Two uprights carry a linear axis over the deck of an inspection machine; design the upright, of which 20 are needed a year, one pattern for left and right. Measured from the top of its welded foot plate, a 50 x 50 mm cross beam joins its inner side with its top at 261 mm, and a flat bed plate is welded across both at that height. A knee plate is welded into the corner below the beam. Two M10 screw ends stand 1 mm out of the foot plate, 12 mm to each side of the post's axis and 10 mm in front of it. On the outer side a bracket is held by M4 screws at 101 and 241 mm, 11 mm behind the axis, and on the right post a cable clamp by one at 46 mm, 9 mm behind it. In a crash the axis pushes along the beam with 1,080 N, 323 mm above the foot plate, shared by both posts.

The post has to be weldable, hollow over the two screw ends, and thick enough in the wall for M4 threads. Square steel tube, 50 x 50 x 4 mm, gives all three, and its side matches the beam's. It is sawn to 261 mm.

As a plain cantilever, which ignores the help of the beam, each post sees 540 N x 323 mm = 174 N m. With a section modulus of about 10 cm³ that is some 17 MPa, far below the yield of S235. Stiffness and weld access matter more here than strength.

The three M4 holes go through both side walls. The outer side is the left one on one post and the right one on the other, so a single pattern serves both. A 4 mm wall gives nearly six turns of M4 thread, enough for a bracket and a cable clamp. The ends stay plain saw cuts, because the foot and the bed are milled after welding.

The part in CadQuery (millimetres):

```python
"""Portal post."""

import cadquery as cq

BASE_TOP = 620
DECK_T = 12
DECK_Z = BASE_TOP + DECK_T
PORTAL_TOP = 905
COLUMN, COLUMN_WALL, COLUMN_R = 50, 4, 5
SOLE_T = 12
COLUMN_L = PORTAL_TOP - DECK_Z - SOLE_T
STAY_SCREWS = [(11, 745), (11, 885)]
POST_TIE = (9, 690)


def square_tube(side, wall, r, length):
    inner = side - 2 * wall
    bore = cq.Workplane("XY").rect(inner, inner).extrude(length).edges("|Z").fillet(r - wall)
    return cq.Workplane("XY").rect(side, side).extrude(length).edges("|Z").fillet(r).cut(bore)


screws = (
    cq.Workplane("YZ")
    .pushPoints([(y, z - DECK_Z - SOLE_T) for y, z in (*STAY_SCREWS, POST_TIE)])
    .circle(4 / 2)
    .extrude(COLUMN, both=True)
)  # M4 in both walls, so that it serves either side

post = square_tube(COLUMN, COLUMN_WALL, COLUMN_R, COLUMN_L).cut(screws)

result = post
```
